A fin hangs under the right wing tip of a survey drone. Design the piece that joins the two. All positions are in mm in the wing's frame: x outboard, y aft, z up from the chord plane.

- The fin is a flat plate filling x 1636 to 1640, with its top edge at z -7.1. It has two M3 holes at z -14, at y 538 and 594.
- The wing's lower surface is supplied. It lies at about z -5 at y 518 and rises to about -1 at y 604. The tip ends at x 1650.
- Inside the wing, a solid rib has pilot holes for 2.9 mm screws at (1628, 540) and (1628, 562).
- Side load from the air: 10 N at 120 below the wing, either way.
- Sun, rain, -20 to +40 °C.
- 150 a year.

One side of this bracket is a curved wing and the other a flat plate, so it is printed in PA12 to fit both without packing.

The foot is 26 × 86 mm. Its top follows the wing with a 0.1 mm gap and its underside is flat at z -7, so it thickens from about 2 mm in front to 6 mm behind. The fin's top edge lies just under it.

An upright, 4 mm thick, 13 mm deep and 78 mm long, stands against the fin's outboard face. The side load makes 10 × 118 = 1,180 N mm at its root. Over a section modulus of 78 × 4² / 6 = 208 mm³ that is 6 MPa, easy for nylon.

All four screw holes are 3.4 mm, clear for both screw sizes. The two wing screws stand inboard of the fin, where a driver reaches them from below. The upright's lower corners are rounded to 4 mm.

The part in CadQuery (millimetres):

```python
"""Right fin bracket. It is drawn as the left one, with x as in the brief, and mirrored at the end, so the result lies at negative x, with outboard towards -x."""

import math
import cadquery as cq

JOINT, TIP = 550, 1650
# Wing sections: x, leading edge, trailing edge (None: on TAIL_LINE), height over and under the chord,
# nose radius, slope of the upper and of the lower face at the tail
ROWS = [
    (0, 0, 570, 80, 40, 15, 0.24, 0.15),
    (130, 8, 563, 77, 39, 14, 0.24, 0.15),
    (220, 22, 550, 72, 37, 13, 0.235, 0.145),
    (305, 42, 529, 64, 34, 12, 0.225, 0.135),
    (390, 67, 502, 54, 29, 10, 0.21, 0.12),
    (475, 92, 468, 42, 22, 8, 0.19, 0.105),
    (520, 106, 451, 35, 18, 7, 0.175, 0.095),
    (560, 118, 443, 31, 15, 6, 0.165, 0.088),
    (606, 132, None, 28, 13, 5, 0.15, 0.08),
    (780, 184, None, 24.5, 10.5, 4, 0.125, 0.065),
    (1000, 250, None, 20.5, 9, 3.5, 0.125, 0.065),
    (1252, 325, None, 17, 7.5, 3, 0.125, 0.065),
    (1338, 353, None, 15.5, 7, 3, 0.125, 0.065),
    (1424, 388, None, 14, 6.5, 3, 0.125, 0.065),
    (1511, 428, None, 12, 6, 2.8, 0.125, 0.065),
    (1597, 475, None, 9.5, 5.3, 2.6, 0.125, 0.065),
    (TIP, 509, None, 8, 4.8, 2.5, 0.125, 0.065),
]
TAIL_LINE = (606, 448), (TIP, 609)
TAIL_EDGE = 0.6  # half the thickness of the trailing edge
TAIL_FLAT, TAIL_TAPER = 74, 0.022  # the flat faces ahead of it: their width at the joint, and its loss a mm of span
CREST = 0.38  # where each section has its full height, as a share of its curved part
BOND = 0.1  # gap between the foot and the wing
FIN_X, FIN_T, FIN_ROOT = 1638, 4, -7
FIN_SCREWS, FIN_SCREW_Z = (538, 594), -14
BRACKET, BRACKET_UPRIGHT, BRACKET_SCREWS = (1634, 561, 26, 86), (4, 13), ((1628, 540), (1628, 562))


def along(line, x):
    """The y of a straight line in plan at x."""
    (x0, y0), (x1, y1) = line
    return y0 + (y1 - y0) * (x - x0) / (x1 - x0)


def between(rows, x):
    """A row's values at any x, on curves that pass through the rows and never overshoot them."""
    i = min(sum(r[0] <= abs(x) for r in rows), len(rows) - 1) - 1
    rate = lambda j, c: (rows[j + 1][c] - rows[j][c]) / (rows[j + 1][0] - rows[j][0])

    def slope(j, c):
        a, b = rate(j - 1, c) if j else 0, rate(min(j, len(rows) - 2), c)
        return 2 * a * b / (a + b) if a * b > 0 else 0

    h = rows[i + 1][0] - rows[i][0]
    t = (abs(x) - rows[i][0]) / h
    return [(1 + 2 * t) * (1 - t) ** 2 * rows[i][c] + t * (1 - t) ** 2 * h * slope(i, c) + t * t * (3 - 2 * t) * rows[i + 1][c] + t * t * (t - 1) * h * slope(i + 1, c) for c in range(1, len(rows[0]))]


def station(x):
    return between([(*r[:2], r[2] or along(TAIL_LINE, r[0]), *r[3:]) for r in ROWS], x)


def height(x, y, side):
    """The aerofoil: how far its upper (side 1) or lower (-1) face lies from the chord. A round nose runs into a flat tail."""
    lead, trail, top, bottom, nose, top_slope, bottom_slope = station(x)
    peak, slope = (top, top_slope) if side > 0 else (bottom, bottom_slope)
    flat = TAIL_FLAT - max(abs(x) - JOINT, 0) * TAIL_TAPER
    run = trail - flat - lead
    v, w = 1 - max(y - lead, 0) / run, 1 - CREST
    if v <= 0:
        return TAIL_EDGE + slope * (trail - y)
    a = TAIL_EDGE + slope * flat
    b = a / 2 + slope * run
    n = math.sqrt(2 * nose * run) - a - b
    c = (peak / math.sqrt(CREST) - a - b * w - n * w**7) / (w**2 - w**7)
    return math.sqrt(1 - v) * (a + b * v + c * v**2 + (n - c) * v**7)


def rise(x, y, side):
    return (height(x, y + 1e-4, side) - height(x, y - 1e-4, side)) / 2e-4


def face_points(x, depth, side, steps=18):
    """Points along one face of a section, from behind its nose to its tail."""
    lead, trail, *_, top_slope, bottom_slope = station(x)
    end = trail - max(depth + 0.15 - TAIL_EDGE, 0) / (top_slope if side > 0 else bottom_slope)
    spots = [lead + (end - lead) * (k / steps) ** 2 for k in range(1, steps + 1)]
    return [cq.Vector(x, y, side * height(x, y, side)) - cq.Vector(0, -rise(x, y, side), side).normalized() * depth for y in spots]


def closed(points):
    return cq.Wire.assembleEdges([cq.Edge.makeSpline(points, parameters=list(range(len(points)))), cq.Edge.makeLine(points[-1], points[0])])


def section(x, depth):
    return closed([*face_points(x, depth, 1)[::-1], cq.Vector(x, station(x)[0] + depth, 0), *face_points(x, depth, -1)])


def wing(depth):
    """The wing outboard of the joint, depth under its outer face."""
    return cq.Solid.makeLoft([section(x, depth) for x in range(JOINT - 25, TIP + 26, 25)])


def make_left_fin_bracket():
    x0 = FIN_X + FIN_T / 2
    x, y, width, length = BRACKET
    thickness, drop = BRACKET_UPRIGHT

    foot = (
        cq.Workplane("XY", origin=(x, y, FIN_ROOT))
        .rect(width, length)
        .extrude(-FIN_ROOT)
        .edges("|Z")
        .fillet(2)
        .cut(cq.Workplane(obj=wing(-BOND)))
    )
    upright = (
        cq.Workplane("XY", origin=(x0, y + 2, FIN_ROOT - drop))
        .box(thickness, length - 8, drop, centered=(False, True, False))
        .edges("|X and <Z")
        .fillet(4)
    )
    fin_holes = (
        cq.Workplane("YZ", origin=(x0, 0, 0))
        .pushPoints([(at, FIN_SCREW_Z) for at in FIN_SCREWS])
        .circle(3.4 / 2)
        .extrude(TIP - x0)
    )
    foot_holes = (
        cq.Workplane("XY", origin=(0, 0, -20))
        .pushPoints(BRACKET_SCREWS)
        .circle(3.4 / 2)
        .extrude(20)
    )
    return foot.union(upright).cut(fin_holes).cut(foot_holes)


part = make_left_fin_bracket()

result = part.mirror("YZ")
```
